- Upper half of the clamp that holds four quadcopter arms, and the floor under the flight boards.
- Datum: frame centre, on the arms' top faces; x across, y lengthways. The arms are 11.2 mm wide and lie at 38.2° to x.
- Eight M3 clamp screws come from below, 37.2 mm out along each arm and at (±9, ±18.5). Their tips reach 3.1 mm above the datum.
- Four longer M3 screws rise through it on a 30.5 mm square to carry boards; it must hold them too. Smaller boards use M2 on a 20 mm square.
- Students build the frame, so no loose nuts to drop.
- Sleeves 7.6 mm across stand at (±13, ±34.3).
- Each arm is lifted by 15 N, 107.5 mm out; the clamp screws are tightened to about 1,500 N.
- 2,000 a year.

Twelve screws need threads that cannot fall out. I make the plate 3 mm thick, in phenolic laminate, with twelve 4.2 mm holes for steel press nuts. Their flanges lie on top, so every screw pulls its nut further into the plate. Screw tips at 3.1 mm fill a nut in a 3 mm plate with about 3 mm of thread; a thicker plate would waste some of it.

The outline is an X whose lobes cover the arms out to 41.2 mm. That puts the plate's edge 4 mm beyond the outer screws and leaves 1.9 mm of laminate outside their nut holes. Lengthways it stops at y = ±29.8, 0.7 mm short of the sleeves.

Four 2.2 mm holes serve the small boards. Five windows lighten the middle, between the nuts. All of it is routed in one set-up, with a 0.4 mm chamfer round the upper edge.

The part in build123d (millimetres):

```python
"""Centre plate."""

import math
from build123d import *

ARM_ANGLE = 38.2
CENTRE_T = 3
EDGE = 0.4
M2_CLEAR = 2.2
STACK = 30.5
SMALL_STACK = 20


def on_arm(along, across):
    """A place on the rear right arm, in the frame's x and y."""
    c, s = math.cos(math.radians(ARM_ANGLE)), math.sin(math.radians(ARM_ANGLE))
    return along * c - across * s, along * s + across * c


def flip_x(corners):
    return [(-x, y, *rest) for x, y, *rest in corners]


def flip_y(corners):
    return [(x, -y, *rest) for x, y, *rest in corners]


def pair(*places):
    return [*places, *flip_x(places)]


def four(*places):
    return pair(*places, *flip_y(places))


def whole(half):
    """The right half of an outline and its mirror image."""
    return half + flip_x([c for c in reversed(half) if c[0]])


LOBE_END, LOBE_HALF, WAIST, CLAMP_END = 41.2, 5.6, 19.5, 29.8
OUTER_SCREW = on_arm(37.2, 0)
INNER_SCREW = (9, 18.5)
CLAMP_SCREWS = four(OUTER_SCREW, INNER_SCREW)
FLARE = (*on_arm(34.9, LOBE_HALF), 7)
WAIST_CORNER = (WAIST, WAIST * math.tan(math.radians(ARM_ANGLE)) - LOBE_HALF / math.cos(math.radians(ARM_ANGLE)), 6)
LOBE_CORNER = (*on_arm(LOBE_END, -LOBE_HALF), 1.5)
NUT_HOLE = 4.2
KEY_HALF = 4
KEY_PLAY = 0.05
ROOT_EDGE = KEY_HALF + KEY_PLAY
ARM_ROOT = [(17.3, CLAMP_END, 2), (ROOT_EDGE, 22, 3)]
CENTRE_QUARTER = [WAIST_CORNER, LOBE_CORNER, (*on_arm(LOBE_END, LOBE_HALF), 1.2), FLARE, ARM_ROOT[0]]
CENTRE_OUTLINE = whole(flip_y(CENTRE_QUARTER[::-1]) + CENTRE_QUARTER)
CENTRE_WINDOW = [(0, -9, 1.5), (8, 0, 1.5), (0, 9, 1.5), (-8, 0, 1.5)]
CENTRE_END_WINDOW = [(0, 19, 1.2), (7, 26.5, 1.2), (-7, 26.5, 1.2)]
CENTRE_SIDE_WINDOW = [(10.5, 0, 1.2), (16, -6, 1.2), (16, 6, 1.2)]


def outline(corners, plane=Plane.XY, grow=0):
    """A face through corners (x, y) or (x, y, radius), grown all round if asked."""
    if sum(a[0] * b[1] - a[1] * b[0] for a, b in zip(corners, [*corners[1:], corners[0]])) < 0:
        corners = corners[::-1]
    points, bends = [Vector(*c[:2]) for c in corners], []
    for k, here in enumerate(points):
        radius = (*corners[k], 0)[2]
        back, on = (points[k - 1] - here).normalized(), (points[(k + 1) % len(points)] - here).normalized()
        half = math.acos(back.dot(on)) / 2
        run, rise = radius / math.tan(half), radius / math.sin(half) - radius
        bends.append((here + back * run, here + (back + on).normalized() * rise, here + on * run) if radius else (here,))
    with BuildSketch(plane) as face:
        with BuildLine():
            for before, bend in zip([bends[-1], *bends], bends):
                Line(before[-1], bend[0])
                if len(bend) == 3:
                    ThreePointArc(*bend)
        make_face()
        if grow:
            offset(amount=grow)
    return face.sketch


def square(side, y=0):
    return [(x, y + v) for x, v in four((side / 2, side / 2))]


with BuildPart() as plate:
    extrude(outline(CENTRE_OUTLINE), CENTRE_T)
    chamfer(plate.edges().group_by(Axis.Z)[-1], EDGE)
    for window in (CENTRE_WINDOW, CENTRE_END_WINDOW, flip_y(CENTRE_END_WINDOW), CENTRE_SIDE_WINDOW, flip_x(CENTRE_SIDE_WINDOW)):
        extrude(outline(window), CENTRE_T, mode=Mode.SUBTRACT)
    with Locations(*CLAMP_SCREWS, *square(STACK)):
        Hole(NUT_HOLE / 2)
    with Locations(*square(SMALL_STACK)):
        Hole(M2_CLEAR / 2)

result = plate.part
```
